A camera's pan shaft, 10 mm in diameter, turns in two flanged ball bearings, 10 x 19 x 5. Their outer rings sit in one housing with 5.5 mm between the bearings' facing ends. A flange on the shaft bears on the upper inner ring and a gear's collar on the lower one. When the gear is pushed up and fixed, that force must run from ring to ring without loading the balls.

The inner rings' end faces reach to 12.9 mm diameter, and the outer rings begin at 13.4. The push is by hand, a few tens of newtons. It works in vacuum, with a thin film of grease. Make two a year, one for each rover.

This is a plain sleeve whose length does the work. When it just fills the gap between the inner rings, the gear's push goes straight through it and the balls see none of it. If it were short, the two rings would be drawn together and preload the bearings.

The drawn 5.5 mm is only the nominal gap. A standard bearing's ring may be up to 0.12 mm under its 5 mm width, so two can leave the gap 0.24 mm wider, more than the bearings' play takes up. So measure the housing between the seats of the two flanges, take off each bearing's depth from the underside of its flange to the far face of its inner ring, and make the sleeve to what is left, within 0.02 mm.

The outside is 12.8 mm: as wide as the inner rings' faces allow, and 0.3 mm a side short of the outer rings, which stand still while the sleeve turns. The bore is 10.1 mm, so it slides over the shaft without being a second fit to hold. That leaves 1.35 mm of wall, or about 49 mm² of end face, under 1 MPa for a push of 40 N.

Load is no reason for steel, so it is turned from 6061 bar, drilled, parted off a little long and faced to the measured length in a second chucking against a true stop, which keeps both ends parallel.

The part in build123d (millimetres):

```python
"""Bearing spacer."""

from build123d import *

FLANGE_T = 1  # of a flanged ball bearing
PAN_SEAT_Z = 1.5
SPIGOT_H = 12
PAN_BEARING = (10, 19, 5)
PAN_SHOULDER = 12.8


def profile(*points):
    """Half the section of a round piece, from (diameter, z); a third number chamfers that corner."""
    with BuildSketch(Plane.XZ) as sketch:
        Polygon(*[(p[0] / 2, p[1]) for p in points], align=None)
        for d, z, size in [p for p in points if len(p) > 2]:
            chamfer(sketch.vertices().sort_by_distance((d / 2, z, 0))[0], size)
    return sketch.sketch


length = SPIGOT_H + PAN_SEAT_Z + 2 * (FLANGE_T - PAN_BEARING[2])
with BuildPart() as spacer:
    revolve(profile((PAN_BEARING[0] + 0.1, 0), (PAN_SHOULDER, 0), (PAN_SHOULDER, length), (PAN_BEARING[0] + 0.1, length)), Axis.Z)

result = spacer.part
```
